The drone stands on two legs and a skid on each side; this is the left set. Datum is the floor under the aircraft's centre: x left, y aft, z up, in mm.

- Two sockets with 22.2 mm bores, 58 mm deep, take the tops. They are pushed on to the tube before they are screwed to the frame. The bores' bottoms lie at (151, −319, 464) and (158, 220, 319). For each 100 mm down, the front one leads 23 mm forward and 13 mm outward, the rear one 66 mm aft and 11 mm outward.
- An M4 bolt crosses each socket 40 mm from its bottom, square to the leg. For each 100 mm outward, the front bolt runs 31 mm aft and 6 mm up, the rear one 22 mm forward and 4 mm down.
- Cross braces clamp round 22 mm legs at heights 290 (front) and 188 (rear).

It should stand steadily on stubble and ridges, with its ground points at least 600 mm apart fore and aft. In a hard landing one foot may take 560 N. Mud, chemicals, 20,000 a year.

Legs and skid can be one tube. Both socket directions lie in one plane, so a flat loop fits. The knees bend the opposite way to the feet, so the bender turns the tube half round after the first bend and again before the last. All four bends have a 50 mm radius and use one tool.

The legs run down to tight bends of about 136° and 156°, whose undersides touch the floor about 690 mm apart. From there the tube climbs at 33° to a middle run 74 mm up. The loop therefore stands on two points, and a ridge under its middle does not rock it.

I use 22 × 1.5 mm tube in 6061-T6. The outside of a 50 mm bend stretches by 11/50, or 22%, and T6 breaks at about 12%, so the tube is bent over a mandrel soon after solution treatment and aged to T6 afterwards. The rear foot lies about 85 mm to the side of its socket's mouth, so 560 N bends the leg with 48 N m. Over 464 mm³ that is 103 MPa, under half the yield, even without help from the braces. A 4.2 mm hole through each top takes the socket's bolt.

The part in CadQuery (millimetres):

```python
"""Left landing loop, drawn flat in XY: X runs aft along the skid, Y up and Z outward.

The origin lies on the front leg's axis, 12 mm above the tube's end; from the brief's datum that is (150, -316, 476).
"""

import math
import cadquery as cq

FRAME_TILT = 10
CROSS_AT = {"front": (0, -335, 495), "rear": (0, 231, 354)}
CROSS_HALF = 22
LEG_D, LEG_WALL, LEG_BEND = 22, 1.5, 50
LEG_TOP = {"front": (150, -15), "rear": (157, -21.5)}  # on the cross members' undersides
LEG_LEAN, LEG_SPLAY = 24, 7
SKID_Z, SKID_RISE = 74, 33
SOCKET_FLOOR = 12
SOCKET_BOLT = 52
BOLT_D = 4.2


def sin(angle):
    return math.sin(math.radians(angle))


def cos(angle):
    return math.cos(math.radians(angle))


def point(frame, *xyz):
    return cq.Vector(*(frame * cq.Location(cq.Vector(*xyz))).toTuple()[0])


ENDS = ("front", "rear")
CROSS = {
    end: cq.Location(cq.Vector(*CROSS_AT[end]), cq.Vector(1, 0, 0), FRAME_TILT)
    * cq.Location(cq.Vector(0, 0, 0), cq.Vector(0, 0, 1), 180 if end == "front" else 0)
    for end in ENDS
}
CROSS_DOWN = cq.Vector(0, sin(FRAME_TILT), -cos(FRAME_TILT))


def at_height(start, heading, z):
    return start + heading * ((z - start.z) / heading.z)


LEG_START = {
    end: point(CROSS[end], -x if end == "front" else x, y, -CROSS_HALF)
    for end, (x, y) in LEG_TOP.items()
}
LOOP_NORMAL = (LEG_START["rear"] - LEG_START["front"]).cross(cq.Vector(-sin(LEG_SPLAY), 0, cos(LEG_SPLAY))).normalized()
SKID_WAY = cq.Vector(0, 0, 1).cross(LOOP_NORMAL).normalized()


def leg_way(end):
    """Down the left leg. All four legs lean by the same angle from their cross members, so one socket serves."""
    flat = CROSS_DOWN - LOOP_NORMAL * CROSS_DOWN.dot(LOOP_NORMAL)
    swing = math.degrees(math.acos(cos(LEG_LEAN) / flat.Length))
    if end == "front":
        swing = -swing
    flat = flat.normalized()
    return flat * cos(swing) + LOOP_NORMAL.cross(flat) * sin(swing)


def loop_corners(end):
    """Top, foot and knee of the left loop at one end. The foot's bend just touches the floor."""
    down, inward = leg_way(end), SKID_WAY * (1 if end == "front" else -1)
    lift = LOOP_NORMAL.cross(SKID_WAY)
    rise = inward * cos(SKID_RISE) + lift * sin(SKID_RISE)
    to_centre = (rise - down).normalized() * (LEG_BEND / math.cos(down.getAngle(rise) / 2))
    foot = at_height(LEG_START[end], down, LEG_D / 2 + LEG_BEND * lift.z - to_centre.z)
    return [LEG_START[end] + down * SOCKET_FLOOR, foot, at_height(foot, rise, SKID_Z)]


LOOP = cq.Plane(LEG_START["front"], SKID_WAY, LOOP_NORMAL)
LOOP_PATH = [LOOP.toLocalCoords(corner) for corner in loop_corners("front") + loop_corners("rear")[::-1]]


def bolt_hole(end):
    """The socket bolt's hole, straight through the leg."""
    down = leg_way(end)
    at = LEG_START[end] + down * SOCKET_BOLT
    centre = LOOP.toLocalCoords(at)
    leg = LOOP.toLocalCoords(at + down) - centre
    along = LOOP.toLocalCoords(at + down.cross(CROSS_DOWN).normalized()) - centre
    return cq.Workplane(cq.Plane(centre, leg, along)).circle(BOLT_D / 2).extrude(LEG_D / 2 + 1, both=True)


def make_left_landing_loop():
    corners = [cq.Vector(p.x, p.y, 0) for p in LOOP_PATH]
    path = cq.Wire.makePolygon(corners).fillet(LEG_BEND)
    loop = (
        cq.Workplane(cq.Plane(corners[0], cq.Vector(0, 0, 1), corners[1] - corners[0]))
        .circle(LEG_D / 2)
        .circle(LEG_D / 2 - LEG_WALL)
        .sweep(path)
    )
    for end in ENDS:
        loop = loop.cut(bolt_hole(end))
    return loop


result = make_left_landing_loop()
```
